Seal and hold the lead where it leaves the end wall of a small RC servo. The wall is 1.0 mm thick. Its notch is 4.8 mm wide and 2.6 high, with 0.8 mm radii at the top corners. The notch's lower edge is the seam with the bottom cover, which closes it last.

The lead is a flat ribbon of three 1.0 mm cores, side by side, centred 1.3 mm above the seam. It is already soldered to the board when both slide into the notch together.

A 10 N tug on the lead shouldn't reach the solder. Dust and light spray must stay out, also at the seam just below the lead. Outside, the truck leaves a slot 8 mm wide; inside, 3 mm is free behind the wall, between two screw posts that stand 6.4 mm apart, one on each side of the notch. Temperatures run from 0 °C to a warm motor case. 100,000 a year.

The part has to squeeze into the notch, stay soft in the cold and bear the motor's warmth. Moulded silicone does all three.

The neck is 5.2 × 3.0 mm, 0.2 mm larger than the notch on every side. Closing the bottom cover takes about a fifth off the 1 mm wall above and below the lead, and that pressure seals it.

Flanges on both sides of the wall keep the neck in place. The inner one, 6 × 4 mm and 0.8 thick, takes a tug on the lead. It is thin enough to strip out of the mould. The outer one is 6.4 × 4.8 mm and 1.2 thick. It sits 0.4 mm low, so it covers the seam by 1.5 mm.

The lead passes through a flat 3 × 1 mm slot that fits the ribbon without squeeze. Silicone sealant bonds it there. Whether the bond holds 10 N is still to be tested.

The part in CadQuery (millimetres):

```python
"""Grommet. Along Z, outward; z = 0 is the case's end face.

The origin is the middle of the lead, 1.3 above the seam; +Y points away from the bottom cover.
LOWER_SEAM and LEAD_Z are heights above the servo's base.
"""

import cadquery as cq

WALL = 1.0
LOWER_SEAM = 7
LEAD_Z, NOTCH_W, NOTCH_R = 8.3, 4.8, 0.8
NOTCH_H = 2 * (LEAD_Z - LOWER_SEAM)
CORE_D = 1.0
BLOB_W, BLOB_H, BLOB_T, BLOB_DROP = 6.4, 4.8, 1.2, 0.4
KEEPER_W, KEEPER_H, KEEPER_T = 6, 4, 0.8  # the grommet's inner flange
SQUEEZE = 0.2  # the notch takes a fifth off the grommet's wall; silicone sealant bonds the lead in it


def notch_section(over=0.0):
    """The lead's notch, seen from the end of the case, or a section so much larger all round."""
    return (
        cq.Sketch()
        .rect(NOTCH_W + 2 * over, NOTCH_H + 2 * over)
        .vertices(">Y")
        .fillet(NOTCH_R)
        .reset()
    )


blob = (
    cq.Workplane("XY")
    .center(0, -BLOB_DROP)
    .slot2D(BLOB_W, BLOB_H)
    .extrude(BLOB_T)
    .faces(">Z")
    .edges()
    .fillet(BLOB_T - 0.2)
)
neck = cq.Workplane("XY").placeSketch(notch_section(SQUEEZE)).extrude(-WALL - 0.03)
keeper = (
    cq.Workplane("XY", origin=(0, 0, -WALL - 0.03))
    .rect(KEEPER_W, KEEPER_H)
    .extrude(-KEEPER_T)
    .edges("|Z")
    .fillet(NOTCH_R)
)
lead = cq.Workplane("XY").slot2D(3 * CORE_D, CORE_D).extrude(2 * WALL, both=True)

result = blob.union(neck).union(keeper).cut(lead)
```
